- Rotating work surface of a six-station indexing table, 180 mm across.
- Datum: spindle axis and the spindle's seat face, 53.6 mm across.
- Spindle: pilot of 29.98 mm, straight to 12.5 mm above the seat, which must stand proud to centre tooling plates. Four M6 threads on radius 21.5 at 0°, 90°, 180° and 270°; a 6 mm dowel at 135°, 10 mm proud.
- Below: a fixed boss 90 mm across reaches to 1 mm under the seat plane, and a fixed cover lies 6 mm under it.
- Tooling plates: six M6 screws on a 117 mm circle, 45 kg in all; a press adds 2.8 kN downward on that circle. Braking peaks at 140 N m.
- Chips and oil mist, which must not get through.
- 300 a year.

A flat, round plate that meets chips and screws all day is turned from C45, ground on top and nickel-plated against rust.

The top lies 12 mm above the seat, so the pilot still stands proud. Outside the boss the dial reaches 5 mm further down, to 17 mm thick, and its 94 mm recess wraps round the boss with 2 mm to spare. It runs 1 mm above the cover.

The press bends the 12 mm web at the seat's edge, 32 mm inside the screw circle. If 64 mm of width carries it, stress is 2,800 × 32 × 6 / (64 × 12²) = 58 MPa.

The six M6 threads are 10 mm deep and blind, so chips can't fall through. The hub screws' heads sink 6.5 mm and leave the face clear. The dowel alone would carry the braking peak at 140 / 0.0215 / 28 = 230 MPa in shear, before the screws' grip helps.

The model, in FreeCAD:

```python
"""Dial. The spindle's axis is z, and its seat face lies at z = 83."""

import math
import FreeCAD as App
import Part
from FreeCAD import Vector

CAP = {4: (7, 4, 3, 0.7, 4.5, 8), 6: (10, 6, 5, 1, 6.6, 11), 10: (16, 10, 8, 1.5, 11, 16.5)}
LEAD = 0.5  # lead-in chamfer
DRILL_POINT = 140
DOWEL_PLAY = 0.04
DIAL_D, DIAL_T, DIAL_TOP, DIAL_EDGE = 180, 17, 95, 1
RECESS_D, RECESS_DEEP = 94, 5
STATIONS = 6
FIXTURE_R, FIXTURE_START, FIXTURE_DEEP, FIXTURE_MOUTH = 58.5, 45, 10, 7  # M6, blind
HUB_SCREW_R = 21.5
HUB_DOWEL_ANGLE = 135
HUB_DOWEL_D = 6
HUB_DOWEL_MOUTH = 7.6
SINK_M6 = 6.5  # depth of a counterbore
DIAL_BOTTOM = DIAL_TOP - DIAL_T
DIAL_SEAT = DIAL_BOTTOM + RECESS_DEEP
STEP = 360 / STATIONS
PILOT_D = 30


def polar(radius, angle):
    return radius * math.cos(math.radians(angle)), radius * math.sin(math.radians(angle))


HUB_SCREWS = [polar(HUB_SCREW_R, 90 * k) for k in range(4)]
HUB_DOWEL = polar(HUB_SCREW_R, HUB_DOWEL_ANGLE)
FIXTURE_HOLES = [polar(FIXTURE_R, FIXTURE_START + k * STEP) for k in range(STATIONS)]


def at(points, z):
    return [Vector(x, y, z) for x, y in points]


def spun(*profile):
    """A solid of revolution about z from (radius, z) corners."""
    points = [Vector(r, 0, z) for r, z in profile]
    face = Part.Face(Part.makePolygon(points + points[:1]))
    return face.revolve(Vector(0, 0, 0), Vector(0, 0, 1), 360)


def hole(d, deep, drill=None, drilled=None, mouth=None):
    """A hole down from z = 0 with a chamfered mouth; a blind one goes on at the drill's size to its point."""
    edge = LEAD if mouth is None else (mouth - d) / 2
    profile = [(0, 0), (d / 2 + edge, 0), *([(d / 2, -edge)] if edge else []), (d / 2, -deep)]
    if drill is None:
        return spun(*profile, (0, -deep))
    point = drill / 2 / math.tan(math.radians(DRILL_POINT / 2))
    return spun(*profile, *([(drill / 2, -deep), (drill / 2, -drilled)] if drill < d else []), (0, -drilled - point))


def counterbored(d, sunk, deep):
    clear, wide = CAP[d][4:]
    return spun((0, 0), (wide / 2, 0), (wide / 2, -sunk), (clear / 2, -sunk), (clear / 2, -deep), (0, -deep))


def dial_profile():
    r, bore = DIAL_D / 2, PILOT_D / 2
    return [(bore, DIAL_TOP), (bore, DIAL_SEAT + LEAD), (bore + LEAD, DIAL_SEAT), (RECESS_D / 2, DIAL_SEAT), (RECESS_D / 2, DIAL_BOTTOM),
            (r - DIAL_EDGE, DIAL_BOTTOM), (r, DIAL_BOTTOM + DIAL_EDGE), (r, DIAL_TOP - DIAL_EDGE), (r - DIAL_EDGE, DIAL_TOP)]


dial = spun(*dial_profile())
for place in at(HUB_SCREWS, DIAL_TOP):
    dial = dial.cut(counterbored(6, SINK_M6, DIAL_T).translated(place))
dowel_hole = hole(HUB_DOWEL_D + DOWEL_PLAY, DIAL_T, mouth=HUB_DOWEL_MOUTH)
dial = dial.cut(dowel_hole.translated(Vector(*HUB_DOWEL, DIAL_TOP)))
for place in at(FIXTURE_HOLES, DIAL_TOP):
    dial = dial.cut(hole(6, FIXTURE_DEEP, 5, FIXTURE_DEEP + 3, FIXTURE_MOUTH).translated(place))

result = dial
Part.show(result)
```
